At the bottom of a metal motor pocket, two bare motor tags with soldered wires stand 0.45 mm above the floor and carry up to 8.4 V. This part prevents a short circuit if a tag bends or a solder point hangs low.

The pocket floor is flat, 8.8 mm long and 6.9 mm wide, with fully round ends. The part must stay in place while the case slides over the motor, and must leave the tags free. Nothing presses on it in use. The motor warms the pocket, and dew may get in. The yearly need is 4,000.

With 0.45 mm under the tags, the insulation has to be thin: PET film of 0.1 mm leaves 0.35 mm. That thickness is ample for 8.4 V, and PET takes up little water.

The piece is die-cut to the floor's own shape, 8.4 × 6.5 mm with round ends. This leaves 0.2 mm all round, so it drops in without curling up the walls yet covers the floor below both tags. An adhesive back holds it during assembly. How warm the pocket gets under long load is still to be tested against the film.

The model, in CadQuery:

```python
"""Insulating film."""

import cadquery as cq

BULGE_X = -4.7
# module, pinion teeth, wheel teeth
MESH = {
    1: (0.15, 12, 43),  # motor to gear 1, low on the first pin
    2: (0.15, 12, 44),  # to gear 2, low on the second pin
    5: (0.25, 11, 27),  # to the output gear
}
CENTRES = {n: module * (pinion + wheel) / 2 for n, (module, pinion, wheel) in MESH.items()}
OUTPUT_X = 6.5
PIN_B_X = OUTPUT_X - CENTRES[5]
PIN_A_X = PIN_B_X - CENTRES[2]
MOTOR_X = PIN_A_X - CENTRES[1]
FILM_W, FILM_T = 6.5, 0.1


def strip(x0, x1, width, thickness):
    """A round-ended strip on the case's centre line from x0 to x1."""
    return cq.Workplane("XY").center((x0 + x1) / 2, 0).slot2D(x1 - x0, width).extrude(thickness)


result = strip(-FILM_W / 2, BULGE_X - MOTOR_X + FILM_W / 2, FILM_W, FILM_T)
```
